- Hollow motor shaft of a small robot joint. It drives the gear's wave generator at up to 4,500 rpm and 0.4 N m.
- Datum: the front face of the front bearing; heights run to the rear.
- Inside, a 14 mm tube turns slowly along the whole length and must not touch.
- Two ball bearings 20 × 27 × 4, at 0 and at 19.9 mm. The front one takes the gear's thrust both ways.
- Wave generator: from −7.5 to 0 mm, bore 18 mm with two flats 16.8 mm apart, to be fixed without play.
- Magnet ring: bore 26 mm, from 7.2 to 19.2 mm.
- Brake disc: same bore and flats as the wave generator, from 27.8 to 32.8 mm. It must float along the shaft; the brake holds 0.3 N m.
- Encoder hub: bore 16.4 mm, from 33.1 to 35.6 mm.
- 450 a year.

Tube and bearings leave little metal between them. A bore of 14.6 mm clears the tube by 0.3 mm all round, and the wall is then 1.7 mm at the 18 mm ends and only about 1 mm at the flats and 0.9 mm under the encoder hub. Steel 42CrMo4 suits such walls and can be ground at the bearing seats. A grinding wheel can't reach into a sharp corner, so each seat ends at its collar in a relief groove, 1 mm wide and 0.2 mm deep. The wall under the grooves is still 2.5 mm. Of the bearings' 4 mm width, 2.5 mm at the front and 3 mm at the rear stay on the ground seat.

Diameters step down from the magnets to both ends, so every part slides on from its own side. Thrust that pushes the wave generator forward goes to a circlip, in a groove of 17 mm diameter, and through the shaft to a collar of 22.5 mm behind the front bearing. Thrust to the rear goes from the wave generator straight into that bearing's inner ring. A 29 mm shoulder stops the magnet ring.

The flats are milled 16.55 mm apart, 0.25 mm under their bores. At the wave generator adhesive fills the gap. At the brake it lets the disc float; the shaft can then turn about 2° each way in a closed brake, which the gear's 100 to 1 makes 0.02° at the joint.

CAD program (CadQuery, mm):

```python
"""Rotor shaft 14. z counts from the joint's output face; the brief's datum, the front bearing's front face, is at z = 39.5."""

import math
import cadquery as cq

LEAD = 0.5


class Rear:
    """What sits behind a motor: rotor bearings, brake, encoders and drive board."""

    def __init__(self, tube, journal, ball_w, wave, flat, clip, brake_h, seal):
        self.tube, self.journal, self.ball_w, self.wave, self.flat = tube, journal, ball_w, wave, flat
        self.clip, self.brake_h, self.seal = clip, brake_h, seal
        self.shaft_end, self.shaft_bore, self.hub_seat = self.journal - 2, self.tube + 0.6, self.tube + 2.4
        self.shaft_top, self.across_flats = HUB_TOP - self.seal[1] - 0.8, self.shaft_end - 2 * self.flat


HUB_TOP = 2.6
HUB_GRIP = 2.5
SMALL = Rear(tube=14, journal=20, ball_w=4, wave=1.2, flat=0.6, clip=(17, 1.2, 3.9, 2.4), brake_h=10.5, seal=(20, 3))


class Module:
    """A joint module, named by its gear's size. z runs from the output face to the drive board."""

    def __init__(self, rear, spline_w, cup_l, out_t, main_w, plate_t, stack, coil, magnet_bore):
        self.rear, self.spline_w, self.cup_l, self.out_t = rear, spline_w, cup_l, out_t
        self.main_w, self.plate_t, self.stack, self.coil, self.magnet_bore = main_w, plate_t, stack, coil, magnet_bore
        self.lip = 1.2
        self.main_top = self.out_t + self.main_w
        self.cup_z = self.main_top + 1
        self.spline_z = self.cup_z + self.cup_l
        self.plate_z = self.spline_z + self.spline_w
        self.front_ball = self.plate_z + max(self.lip, self.plate_t - rear.ball_w)
        self.stack_z = self.plate_z + self.plate_t + self.lip + self.coil
        self.stack_top = self.stack_z + self.stack
        self.rear_ball = self.stack_top + 2.7
        self.back = self.rear_ball + rear.ball_w + rear.wave + self.lip
        self.brake_top = self.back + rear.brake_h


M14 = Module(SMALL, spline_w=6, cup_l=18.5, out_t=3.5, main_w=9, plate_t=5.5, stack=8, coil=4, magnet_bore=26)
FLAT_PLAY = 0.25  # off a rotor shaft's flats: the brake disc floats in it, and the wave generator's bond fills it
RELIEF_W, RELIEF_DEEP = 1, 0.2  # groove for the grinding wheel, where a bearing seat meets its collar


def broken(corners):
    """A turned outline's points (d, z); a third number chamfers that corner."""
    points = []
    for k, (d, z, *size) in enumerate(corners):
        for near in (corners[k - 1], corners[(k + 1) % len(corners)]) if size else ():
            share = size[0] / math.hypot((near[0] - d) / 2, near[1] - z)
            points.append((d + (near[0] - d) * share, z + (near[1] - z) * share))
        points += [] if size else [(d, z)]
    return points


def half_section(corners):
    return cq.Workplane("XZ").polyline([(d / 2, z) for d, z in broken(corners)]).close()


def shaft_flats(m):
    """From and to of the flats that drive the wave generator and the brake disc."""
    return (m.spline_z - m.rear.clip[1] - 2.3, m.front_ball + 0.2), (m.back + 1, m.brake_top + m.rear.shaft_top - HUB_GRIP - 0.3)


def rotor_shaft_outline(m):
    r, (front, shoulder), (_, step) = m.rear, *shaft_flats(m)
    small, groove, collar, hub, magnets = r.shaft_end - 0.02, m.spline_z - r.clip[1] - 0.1, r.journal + 2.5, m.magnet_bore - 0.04, m.stack_z - 2
    end, relief, front_collar = m.brake_top + r.shaft_top, r.journal - 2 * RELIEF_DEEP, m.front_ball + r.ball_w
    return [(r.shaft_bore, front), (small, front, 0.3), (small, groove), (r.clip[0], groove), (r.clip[0], m.spline_z), (small, m.spline_z),
            (small, shoulder), (r.journal, shoulder, 0.3), (r.journal, front_collar - RELIEF_W), (relief, front_collar - RELIEF_W),
            (relief, front_collar), (collar, front_collar),
            (collar, magnets - 1.3), (hub + 3, magnets - 1.3), (hub + 3, magnets), (hub, magnets), (hub, m.stack_top + 2, LEAD),
            (collar, m.stack_top + 2), (collar, m.rear_ball), (relief, m.rear_ball), (relief, m.rear_ball + RELIEF_W),
            (r.journal, m.rear_ball + RELIEF_W), (r.journal, m.rear_ball + r.ball_w + 1, 0.3),
            (small, m.rear_ball + r.ball_w + 1), (small, step, 0.3), (r.hub_seat - 0.03, step), (r.hub_seat - 0.03, end, 0.3), (r.shaft_bore, end)]


m = M14

r = m.rear
shaft = half_section(rotor_shaft_outline(m)).revolve(360, (0, 0, 0), (0, 1, 0))
for low, high in shaft_flats(m):
    shaft = shaft.cut(
        cq.Workplane("XY", origin=(0, 0, low))
        .pushPoints([(0, side * ((r.across_flats - FLAT_PLAY) / 2 + 2)) for side in (1, -1)])
        .rect(r.shaft_end, 4)
        .extrude(high - low)
    )

result = shaft
```
